Inside the closed half of an outdoor hood, this part receives four M6 screws that come from the other half, where nobody can hold a nut once the hood is closed. The screws form a rectangle of 104 × 75 mm and pass two 3.2 mm plastic walls with a 12 mm pad between them, all with 9 mm holes; a cable bush with a 25.4 mm lip is centred 27 mm beyond one long side of the rectangle, 2 mm in from its corner. Bending of the joint pulls each screw with up to 410 N, the plastic creeps under load, the air is salty, and the yearly need is 400.

Loose nuts can't be held here once the hood is closed, so the plate is made to carry four M6 clinch standoffs that reach through the whole stack. It is laser cut from 2 mm aluminium 5052-H32, which suits pressed-in fasteners, and anodised against salt.

The four holes are 8.7 mm, the standoffs' size, on the 104 × 75 mm pattern. With the plate the stack is 20.4 mm. A 20 mm standoff therefore ends 0.4 mm short, so the screw clamps the plastic first and the metal then limits its creep.

The outline runs 9 mm past the hole centres, giving 122 × 93 mm. That leaves 4.6 mm of metal outside each hole and spreads the four pulls over one large area of plastic instead of four small washers. It also stays 5 mm clear of the bush's lip. The corners have 4 mm radii.

The part in CadQuery (millimetres):

```python
"""Seam plate. Its four standoffs pass through both flanks and the pad between them."""

import cadquery as cq

SHEET_T = 2
SLEEVE_D = 8.7
SEAM_BOLT_X, SEAM_BOLT_UP = (124, 228), (50, 125)
SEAM_PLATE_OVER = 9
CORNER = 4

pitch = (SEAM_BOLT_X[1] - SEAM_BOLT_X[0], SEAM_BOLT_UP[1] - SEAM_BOLT_UP[0])

result = (
    cq.Workplane("XY")
    .rect(pitch[0] + 2 * SEAM_PLATE_OVER, pitch[1] + 2 * SEAM_PLATE_OVER)
    .extrude(SHEET_T)
    .edges("|Z")
    .fillet(CORNER)
    .faces(">Z")
    .workplane(origin=(0, 0, SHEET_T))
    .rarray(pitch[0], pitch[1], 2, 2)
    .hole(SLEEVE_D)
)
```
